Two fingers of a prosthetic hand move as one, and this part ties them together above their common pivot. The thumb's link also hangs on it. Distances run along its axis from the first finger's outer face.

- First finger: 0 to 6 mm, with a 5 mm seat whose floor is at 2.5 mm.
- Link: 8.9 to 11.9 mm, with a 5 mm bore. It swings on this part and pushes with 520 N.
- Steel fork plate: 12 to 14.5 mm, with a 5 mm bore.
- Second finger: 17 to 23 mm, with a 5 mm seat whose floor is at 20.5 mm.
- An M3 × 8 cap screw comes through each finger from outside, its head on the outer face.
- A sideways load on the second finger gives about 1.0 kN along the axis.
- The second finger must come off for service.
- 300 a year.

The seats' floors are 18 mm apart, and the pin is exactly that long. It acts as a spacer, so tightening the screws clamps the fingers on its end faces and does not bend them inward.

At 4.97 mm across it slides into the 5 mm seats and leaves the link 0.03 mm to swing. The link's pressure is 520/(5 × 3) = 35 MPa. Between the first finger and the fork plate, 520 N bends the pin with about 1,000 N mm. Over a section modulus of 11 mm³ that is 90 MPa, which 42CrMo4 bears easily.

Each end has an M3 thread 6.3 mm deep. The screw passes 2.5 mm of finger and enters 5.5 mm, so it does not bottom, and solid steel remains between the two holes. The threads are in steel, so the second finger can be removed repeatedly.

The pin is turned from bar, with chamfered ends to lead it into the seats.

The part in CadQuery (millimetres):

```python
"""Tie pin. Its axis is z, and the first finger's outer face lies at z = -1: a distance from that face is z + 1."""

import math
import cadquery as cq

RUN = 0.03
EDGE = 0.3  # lead-in chamfer
PITCH = {1.6: 0.35, 2: 0.4, 2.5: 0.45, 3: 0.5}
MIDDLE_Y = (-1, 5)
INDEX_Y = (16, 22)
TIE_FLOOR = 2.5


def tapped_hole(d, depth, point=140):
    """A hole from the origin up along z, tapped blind over a deeper core hole with a drill point of so many degrees."""
    core = (d - PITCH[d]) / 2
    bottom = depth + 2 * PITCH[d]
    tip = bottom + core / math.tan(math.radians(point / 2))
    return (
        cq.Workplane("XZ")
        .polyline([(0, 0), (d / 2, 0), (d / 2, depth), (core, depth), (core, bottom), (0, tip)])
        .close()
        .revolve(360, (0, 0), (0, 1))
    )


TIE_Y = MIDDLE_Y[0] + TIE_FLOOR, INDEX_Y[1] - TIE_FLOOR

r = (5 - RUN) / 2
hole = tapped_hole(3, 6.3)
pin = (
    cq.Workplane("XY", origin=(0, 0, TIE_Y[0]))
    .circle(r)
    .extrude(TIE_Y[1] - TIE_Y[0])
    .faces("|Z")
    .edges()
    .chamfer(EDGE)
    .cut(hole.translate((0, 0, TIE_Y[0])))
    .cut(hole.rotate((0, 0, 0), (1, 0, 0), 180).translate((0, 0, TIE_Y[1])))
)

result = pin
```
